We need the outer end piece of a pool robot's roller half, which takes the turn from a gear and passes it to the roller's hollow core: 1.1 N m in service and 2.3 N m at peak. Distances run along the axle from the robot's centre plane. The core ends at 156 mm, with a bore of 60.7 mm there and four notches 8 mm wide and 7 mm deep in its wall; a 92 mm sponge ring on it, ending at 155 mm, must not creep off. The gear starts at 170.5 mm and has a 14 mm hexagon hole, 5 mm long. In between, the arm's 22 mm boss starts at 158.4 mm with a bore of 17.5 mm, and around it an 80 mm recess is free up to 165 mm, but only up to 163.8 mm where the boss of the next gear's pin stands in it, 39.75 mm from the axle's centre. All of it turns on a fixed 10 mm stainless axle, in sandy pool water and without grease. The core must fill with water. Yearly need: 40,000.

Torque enters by a hexagon and leaves by four keys, so neither joint depends on friction. Acetal suits the ungreased bore on the axle, and two mould plates form the piece.

The hexagon is 14 mm across flats round a bore of about 10.4 mm. At 2.3 N m a tube of that size sees 2,300 x 7/2,632 = 6 MPa in shear. Each of the four keys, 7.8 mm wide, carries under 20 N. A spigot pushes into the core's bore and centres it.

The flange is 78 mm across, wider than the core, so it holds the sponge ring on. Its web is only 2 mm thick, which clears the arm's boss by 0.4 mm. Its rim runs on to 163 mm, inside the arm's recess, and makes a longer way for grit. The journal tapers from 17.2 to 16.9 mm and passes the boss with about 0.15 mm all round. That is close to the hub's own play on the axle, so the two may rub lightly. Six 8 mm holes in the web flood the core.

The part in CadQuery (millimetres):

```python
"""Roller hub."""

import math
import cadquery as cq

THIN = 2.0
DRAFT = 1.0
ARM_X = 170
HEX_L = 5
GEAR_Z = 0.5
HEX_AF = 14
JOURNAL_D = 17
AXLE_D = 10
CORE_X, CORE_D, CORE_DRAFT, KEY_W, KEY_L, HUB_D = (9, 156), 62, 0.6, 8, 7, 78
FLOOD_HOLES = 6
FLOOD_R = 22.5
FLOOD_D = 8


def slope(angle):
    return math.tan(math.radians(angle))


def core_r(x):
    return CORE_D / 2 + (x - CORE_X[0]) * slope(CORE_DRAFT)


x, r, bush, gear = CORE_X[1], core_r(CORE_X[1]), AXLE_D / 2 + 0.15, ARM_X + GEAR_Z

hub = (
    cq.Workplane("XZ")
    .polyline([
        (bush + 0.3, x - 8), (bush + 2.4, x - 8), (bush + 2.6, x),
        (r - 4.3, x), (r - 4.1, x - 10), (r - 3, x - 10), (r - 2.27, x - 9), (r - 2.17, x),
        (HUB_D / 2, x), (HUB_D / 2 - 0.15, x + 7), (HUB_D / 2 - 1.9, x + 7), (HUB_D / 2 - 2.1, x + THIN),
        (JOURNAL_D / 2 + 0.1, x + THIN), (JOURNAL_D / 2 - 0.05, gear - 0.1), (bush + 0.04, gear - 0.1),
    ])
    .close()
    .revolve(360, (0, 0, 0), (0, 1, 0))
)

hex_plane = cq.Workplane("XY", origin=(0, 0, gear - 0.1))
hex_bore = hex_plane.circle(bush + 0.04).extrude(HEX_L + 0.1, taper=0.55)
hexagon = hex_plane.polygon(6, 2 * HEX_AF / math.sqrt(3)).extrude(HEX_L + 0.1, taper=0.5).cut(hex_bore)

keys = (
    cq.Workplane("YX", origin=(0, 0, x))
    .polarArray(r - 1.75, 0, 360, 4)
    .rect(2.5, KEY_W - 0.2)
    .extrude(KEY_L - 0.5, taper=DRAFT)
)

# let the air out of the roller
flood_holes = (
    cq.Workplane("XY", origin=(0, 0, x - 1))
    .polarArray(FLOOD_R, 0, 360, FLOOD_HOLES)
    .circle(FLOOD_D / 2)
    .extrude(THIN + 2)
)

result = hub.union(hexagon).union(keys).cut(flood_holes)
```
